Design the barrel in which the piston of an air cylinder slides. It is clamped end to end between two square blocks whose seats are 231.775 mm apart.

From each seat a 50.75 mm spigot enters the barrel by 5.2 mm. It carries a 1.78 mm O-ring in a groove with a 48.1 mm floor, 1.4 to 3.8 mm from the seat. Rubber U-cups and a wear band for a 50.80 mm bore run along the rest. Four tie rods with 7.14 mm shanks pass outside, 33.05 mm from the axis. Their holes in the seats are 9.3 mm across at the mouth.

The rods clamp the barrel with 37.6 kN in all, and the air inside reaches 13.8 bar. The surroundings are dusty, with oil mist. Yearly need: 2,000, plus small lots of other lengths.

Drawn S355 tube suits this: any length can be sawn from stock. The ends are turned, and the bore is honed to 50.82 mm, then chromed to 50.80 and polished for the cups. The outside is painted.

The outside diameter is 57.15 mm, which clears the tie rods by 0.9 mm. Both ends are turned down to 56.2 mm for 8 mm, so the end faces stay 0.3 mm inside the mouths of the tie-rod holes and bear wholly on flat steel. A fine undercut, 55.6 mm across, marks each step.

Each bore mouth opens to 52.0 mm over 1.1 mm. The O-ring on its spigot measures 48.1 + 2 x 1.78 = 51.7 mm, so it meets a slope and not an edge, and it ends up under the full bore.

Pressure is a light load: 1.38 x 50.8 / (2 x 2.39) = 15 MPa at the undercut. Clamping governs, with 37,600 / 355 = 106 MPa on the end faces.

CAD program (CadQuery, mm):

```python
"""Tube."""

import cadquery as cq

INCH = 25.4
BORE = 2 * INCH
STROKE = 8 * INCH
LEAD_L = 1.1  # length of the lead-in chamfers for the seals
LEAD_D = 1.2  # widens a bore's mouth beyond the fitted O-ring
BORE_CHROME = 0.01
HONED_BORE = BORE + 2 * BORE_CHROME
TUBE_OD = 2.25 * INCH
TUBE_L = STROKE + 1.125 * INCH
TUBE_END_D = 56.2
TUBE_END_L = 8
RING_LINE_D = 55.6  # a fine undercut at each step
RING_LINE_W = 0.6

# (diameter, z) corners
wall = [
    (HONED_BORE + LEAD_D, 0),
    (TUBE_END_D, 0),
    (TUBE_END_D, TUBE_END_L - RING_LINE_W),
    (RING_LINE_D, TUBE_END_L - RING_LINE_W),
    (RING_LINE_D, TUBE_END_L),
    (TUBE_OD, TUBE_END_L),
    (TUBE_OD, TUBE_L - TUBE_END_L),
    (RING_LINE_D, TUBE_L - TUBE_END_L),
    (RING_LINE_D, TUBE_L - TUBE_END_L + RING_LINE_W),
    (TUBE_END_D, TUBE_L - TUBE_END_L + RING_LINE_W),
    (TUBE_END_D, TUBE_L),
    (HONED_BORE + LEAD_D, TUBE_L),
    (HONED_BORE, TUBE_L - LEAD_L),
    (HONED_BORE, LEAD_L),
]

result = (
    cq.Workplane("XZ")
    .polyline([(d / 2, z) for d, z in wall])
    .close()
    .revolve(360, (0, 0), (0, 1))
)
```
